- Front wheel that turns a rubber track round; free running.
- The track bends at 220 mm diameter. Its guide lugs are 20 high and leave a 24 mm gap on the wheel's centre plane.
- The wheel turns on a 20 mm axle in a fork 68 wide inside.
- Two bearings 20 x 47 x 14 and two lip seals 26 x 52 x 8, which run on 26 mm sleeves on the axle. Outside each seal a guard dips 3 into the hub's mouth, where it is 51 across; its flange, 58 across and 3 thick, stays outside. It needs 0.5 clearance.
- In reverse with a jammed track, both runs pull together: 6.6 kN on the wheel.
- Depth 50 m, silt and grit. The hub is pumped full of grease from time to time, with the wheel in place.
- Make 80 a year.

The lugs leave 24 mm, so the running disc is 20 wide, with 2 mm each side. The hub widens to 60 mm to hold bearings and seals, which leaves 4 mm to the fork on each side for the guards.

I turn it from a sawn 6061 disc and hard anodise it against grit, with the seats masked. A 7 mm ridge in the middle of the bore locates both bearings. Each seal sits against its own step, so depth can't push it inward.

Six 58 mm windows take out about 0.86 kg. The spokes between them are 14 x 20 mm; even one alone would bear 6.6 kN at 24 MPa.

Grease has to enter between the bearings. A radial hole runs from the rim into the hub, with its M8 thread opening into one window. The plug sits there, out of the track's way, and a key reaches it through a 9 mm hole in the rim.

CAD program (OpenSCAD, mm):

```openscad
// Idler. Its grease plug sits in one window, and a key reaches it through the rim.

$fn = 192;
eps = 0.01;

PLUG_CLEARANCE = 9;
HARD_PRESS = 0.06;
BEARING_PRESS = 0.025;
DRIVE_R = 110;
DISC_WIDTH = 20;
IDLER_WINDOW = 58;
WHEEL_BEARING = [20, 47, 14];  // bearing 6204
WHEEL_SEAL = [26, 52, 8];      // and its lip seal
WHEEL_SEAT = WHEEL_BEARING[1] - BEARING_PRESS;
SEAL_SEAT = WHEEL_SEAL[1] - HARD_PRESS;
GUARD_DIP = 3;
GUARD_GAP = 0.5;
SEAL_DEPTH = WHEEL_SEAL[2] + 2 * GUARD_GAP + GUARD_DIP;
// each hub is packed with grease, then pumped until it comes out of the labyrinth,
// so no air is left for the depth to press in on
HUB_PLUG = 8;
GREASE_WAY = 4;
IDLER_SHOULDER = 3.5;
IDLER_HALF = IDLER_SHOULDER + WHEEL_BEARING[2] + 0.5 + SEAL_DEPTH;
IDLER_WINDOW_R = 72;

function toward(from, to, distance) =
    from + distance * (to - from) / norm(to - from);

// The section of a turned piece from [radius, height] corners; a third number chamfers that corner.
module half_section(corners) {
    n = len(corners);
    points = [for (c = corners) [c[0], c[1]]];
    polygon([
        for (i = [0 : n - 1])
            let (here = points[i], size = corners[i][2])
            each is_undef(size)
                ? [here]
                : [for (other = [points[(i + n - 1) % n], points[(i + 1) % n]])
                    toward(here, other, size)]
    ]);
}

IDLER_PORT = IDLER_WINDOW_R - IDLER_WINDOW / 2;
IDLER_PORT_DEPTH = 12;

bore = WHEEL_SEAT / 2;
mouth = SEAL_SEAT / 2;
step = IDLER_HALF - SEAL_DEPTH;
upper = [
    [21, IDLER_SHOULDER],
    [bore, IDLER_SHOULDER],
    [bore, step, 0.4],
    [mouth, step],
    [mouth, IDLER_HALF, 0.8],
    [33, IDLER_HALF, 1],
    [33, DISC_WIDTH / 2 + 4],
    [37, DISC_WIDTH / 2],
    [DRIVE_R, DISC_WIDTH / 2, 2]
];
lower = [for (i = [len(upper) - 1 : -1 : 0]) [upper[i][0], -upper[i][1], upper[i][2]]];

// A hole from the rim toward the axis, ending at radius end_r.
module radial_hole(diameter, end_r) {
    translate([end_r, 0, 0])
        rotate([0, 90, 0])
            cylinder(d = diameter, h = DRIVE_R - end_r + eps);
}

module idler() {
    difference() {
        rotate_extrude()
            half_section(concat(upper, lower));

        for (i = [0 : 5])
            rotate([0, 0, i * 60])
                translate([IDLER_WINDOW_R, 0, 0])
                    cylinder(d = IDLER_WINDOW, h = 2 * IDLER_HALF, center = true);

        radial_hole(PLUG_CLEARANCE, IDLER_WINDOW_R);
        radial_hole(HUB_PLUG, IDLER_PORT - IDLER_PORT_DEPTH);
        radial_hole(GREASE_WAY, 0);
    }
}

idler();
```
